- Rear long wall of a hydraulic oil tank. 300 a year.
- Datum: tank middle on the ground, x along the wall, y to the rear. Outer face at y 170.
- Ends: two end plates, inner faces at x ±267. A baffle meets the inside at x 60 to 63.
- Below: flush, oil-tight joint to the 3 mm stainless lip of the floor trough, which ends at z 65. Our press brake cannot fold a second full-height wall on that trough.
- Above: lid gasket at z 435, out to y 200; M6 lid screws at x 0 and ±142.5, y 185.
- Thermostat boss: spigot 17.7, at x 20, z 120.
- A hand must reach the strainer, 64 across, at x -140, z 73 to 188. The cover is 220 across, with holes for eight M6 on a 190 circle.
- Oil to z 327, up to 60 °C; nothing may flake into it.
- Carries half of about 77 kg of motor and pump: 378 N.

The brake rules out folding this wall with the trough, so it is a separate sheet, butt-welded to the trough's lip at z 65. I use 3 mm stainless 304: it matches the lip and needs no paint that could flake into the oil. It is laser cut, then folded once.

The top folds outward to y 200 with an inside bend of 4. That leaves a flat land 26 wide for the gasket and puts the lid screws outside the oil.

The clean-out opening is 160 across, centred at x -130, z 185, so it faces the strainer. Its 220 cover ends at z 75, 10 above the weld seam. The cover's studs are welded on, so the wall has no holes on their circle and no leak paths there. An 18 hole takes the thermostat boss.

The weight is slight: beside the opening, 378 / ((534 - 160) × 3) = 0.3 MPa.

The model, in CadQuery:

```python
"""Back wall."""

import cadquery as cq

CLEAR = {3: 3.4, 4: 4.5, 5: 5.5, 6: 6.6, 8: 9, 10: 11, 16: 18.5}
SHEET = 3
BEND_R = 4
TANK_L = 540
TANK_W = 340
TANK_H = 435
RIM = 30
TROUGH_L = TANK_L - 2 * SHEET
LID_W = TANK_W + 2 * RIM
SEAM_Z = 65  # the back wall is welded to the trough here, as the brake's ram would meet a second full wall
DRAIN_HOLE_D = 18
HATCH_X = -130
HATCH_Z = 185
HATCH_HOLE_D = 160
THERMOSTAT_X = 20
THERMOSTAT_Z = 120
LID_SCREW_X, LID_SCREW_Y = (TANK_L + RIM) / 2, (TANK_W + RIM) / 2
LID_SCREWS_BACK = [(k * LID_SCREW_X / 2, LID_SCREW_Y) for k in (-1, 0, 1)]

wall, top = TANK_W / 2, TANK_H - SHEET
body = (
    cq.Workplane("YZ")
    .polyline([
        (wall - SHEET, SEAM_Z),
        (wall, SEAM_Z),
        (wall, top),
        (LID_W / 2, top),
        (LID_W / 2, TANK_H),
        (wall - SHEET, TANK_H),
    ])
    .close()
    .extrude(TROUGH_L / 2, both=True)
)
body = body.edges(cq.selectors.NearestToPointSelector((0, wall - SHEET, TANK_H))).fillet(BEND_R + SHEET)
body = body.edges(cq.selectors.NearestToPointSelector((0, wall, top))).fillet(BEND_R)

lid_screw_holes = (
    cq.Workplane("XY", origin=(0, 0, TANK_H))
    .pushPoints(LID_SCREWS_BACK)
    .circle(CLEAR[6] / 2)
    .extrude(-SHEET)
)
wall_holes = (
    cq.Workplane("XZ", origin=(0, TANK_W / 2, 0))
    .moveTo(HATCH_X, HATCH_Z)
    .circle(HATCH_HOLE_D / 2)
    .moveTo(THERMOSTAT_X, THERMOSTAT_Z)
    .circle(DRAIN_HOLE_D / 2)
    .extrude(SHEET)
)

result = body.cut(lid_screw_holes).cut(wall_holes)
```
